Keeps a 57 V busbar from touching the earthed floor of a rack shelf. Positions are in mm from the middle of the shelf's front edge: x right, y back.

- The bar's underside is 0.79 above the floor. Its strip covers x −199.9 to 125.6 from y 205.5. It ends at y 226.1 as far as x −125.8, and at y 221.1 or less beyond.
- At x −199.9 to −183.9 the bar runs on to y 244.4.
- A second bar above it reaches x 137.6; its upright, at x −181.1 to −165.1, also ends at y 244.4.
- Standoffs 5.4 across stand in the floor at y 200.5 along the front, and at y 227 at x −72.3 and 53.4.
- An earth stud stands at x −108.8, y 240.
- It must stay put while the bars are lowered in, and must not feed a flame.
- 3,000 a year.

The gap of 0.79 mm is too small to trust to air, since a dented floor or a chip would bridge it. A 0.5 mm film of flame-retardant polycarbonate fills most of it and leaves 0.29 mm for the bar. Its adhesive back holds it to the floor during assembly.

The outline follows the lower bar with a margin. The long strip runs from x −202 to 140 and y 203.7 to 223.5. That passes 0.5 mm behind the front standoffs and 0.8 mm in front of the rear ones, so no holes are needed. At the left the film widens to y 247.5, under both uprights, and stops at x −120, short of the earth stud.

It is a flat L with 1 mm corner radii, which a steel-rule die cuts in one stroke.

The model, in FreeCAD:

```python
"""Insulator."""

import FreeCAD as App
import Part
from FreeCAD import Vector

FILM_T, FILM_R = 0.5, 1
INSULATOR = (-202, 140, 203.7, 223.5, -120, 247.5)


def make_film(left, right, front, rear, wide_right, wide_rear):
    outline = Part.makePolygon(
        [
            Vector(left, front, 0),
            Vector(right, front, 0),
            Vector(right, rear, 0),
            Vector(wide_right, rear, 0),
            Vector(wide_right, wide_rear, 0),
            Vector(left, wide_rear, 0),
            Vector(left, front, 0),
        ]
    )
    film = Part.Face(outline).extrude(Vector(0, 0, FILM_T))
    corners = [e for e in film.Edges if abs(e.tangentAt(e.FirstParameter).z) > 0.9]
    return film.makeFillet(FILM_R, corners)


result = make_film(*INSULATOR)
Part.show(result)
```
